A rotary potentiometer has to hang under the steel deck of a pedal base, with its pinion in mesh with a swinging rack. Please design what holds it.

Take the middle of the potentiometer's mounting face as datum, with x toward its body, y toward the pedal's toe and z up. The deck's underside is at z 26.7, with M3 threads at x 6.5, y ±16, reached from below.

The potentiometer's body is 24 mm in diameter and 12 mm long. Its M8 × 0.75 bush is 7 mm long and takes a 2 mm panel nut. A locating tab of 1.2 × 2.5 mm stands at y 11, z 0. The pinion's hub begins 9 mm from the mounting face, on the bush's side.

The rack lies toward the heel, and the fitter must be able to set the mesh by about 1 mm either way. Forces are only those of turning the shaft. Dry and indoors; 3,000 a year.

An angle with one bend is enough. I cut it by laser from 1.5 mm S355. With the 2 mm nut it uses half of the 7 mm bush, and it ends well short of the pinion's hub.

The finish is zinc, not powder. The bush hole is 8.2 mm, only 0.1 mm clear all round, and a powder coat would fill it. A 3 mm hole takes the tab, so the body cannot turn with the shaft.

The flange reaches 11 mm over the potentiometer's body, and the part is 44 mm long. That puts the screws at y ±16, outside the 24 mm body, where a key reaches them from below.

Their holes are slots along y with 2.5 mm between centres, which lets the pinion move 1.25 mm either way. The fitter pushes the teeth home on a strip of 0.1 mm paper and tightens the screws. Pulling the paper out leaves the backlash.

The model, in FreeCAD:

```python
"""Sensor bracket. Its origin is the middle of the potentiometer's seat."""

from math import radians, sin
import FreeCAD as App
import Part
from FreeCAD import Vector

T = 1.5
BEND = 0.8  # inside radius, in thicknesses
CLEAR = {2: 2.2, 3: 3.4, 4: 4.5, 6: 6.5}  # through holes, by thread
BASE_H = 57.5
PIVOT_Z = 56.5
TILT = 25.5
MODULE = 0.8
RACK_TEETH = 180
PINION_TEETH = 14
CENTRES = MODULE * (RACK_TEETH + PINION_TEETH) / 2
MESH_ANGLE = -46
POT_D = 24
POT_BUSH_D = 8
POT_TAB = 11
POT_Z = PIVOT_Z + CENTRES * sin(radians(TILT + MESH_ANGLE))
BRACKET_H, BRACKET_L, BRACKET_FLANGE = BASE_H - T - POT_Z, 44, 11
BRACKET_SCREWS, MESH_SETTING = [(6.5, y) for y in (-16, 16)], 2.5

inside = BEND * T
outside = inside + T


def profile_point(x, z):
    return Vector(x, -BRACKET_L / 2, z)


def bend(radius):
    """Quarter circle from the flange down to the upright."""
    x, z = inside, BRACKET_H - outside
    d = radius * sin(radians(45))
    return Part.Arc(
        profile_point(x, z + radius),
        profile_point(x - d, z + d),
        profile_point(x - radius, z),
    ).toShape()


upright = Part.makePolygon([
    profile_point(-T, BRACKET_H - outside),
    profile_point(-T, -POT_D / 2),
    profile_point(0, -POT_D / 2),
    profile_point(0, BRACKET_H - T - inside),
])
flange = Part.makePolygon([
    profile_point(inside, BRACKET_H - T),
    profile_point(BRACKET_FLANGE, BRACKET_H - T),
    profile_point(BRACKET_FLANGE, BRACKET_H),
    profile_point(inside, BRACKET_H),
])
profile = Part.Wire([bend(outside)] + upright.Edges + [bend(inside)] + flange.Edges)
bracket = Part.Face(profile).extrude(Vector(0, BRACKET_L, 0))

corners = [
    e for e in bracket.Edges
    if e.BoundBox.ZMax < -POT_D / 2 + 0.01 and e.BoundBox.YLength < 0.01
]
bracket = bracket.makeFillet(10, corners)

pot_holes = [
    Part.makeCylinder(POT_BUSH_D / 2 + 0.1, T, Vector(-T, 0, 0), Vector(1, 0, 0)),
    Part.makeCylinder(1.5, T, Vector(-T, POT_TAB, 0), Vector(1, 0, 0)),
]

# slots: the teeth are pushed home on a strip of 0.1 mm paper, which leaves their backlash
slots = []
r = CLEAR[3] / 2
for x, y in BRACKET_SCREWS:
    y1, y2 = y - MESH_SETTING / 2, y + MESH_SETTING / 2
    a, b = Vector(x + r, y2, BRACKET_H), Vector(x - r, y2, BRACKET_H)
    c, d = Vector(x - r, y1, BRACKET_H), Vector(x + r, y1, BRACKET_H)
    outline = Part.Wire([
        Part.Arc(a, Vector(x, y2 + r, BRACKET_H), b).toShape(),
        Part.LineSegment(b, c).toShape(),
        Part.Arc(c, Vector(x, y1 - r, BRACKET_H), d).toShape(),
        Part.LineSegment(d, a).toShape(),
    ])
    slots.append(Part.Face(outline).extrude(Vector(0, 0, -T)))

result = bracket.cut(pot_holes + slots)
Part.show(result)
```
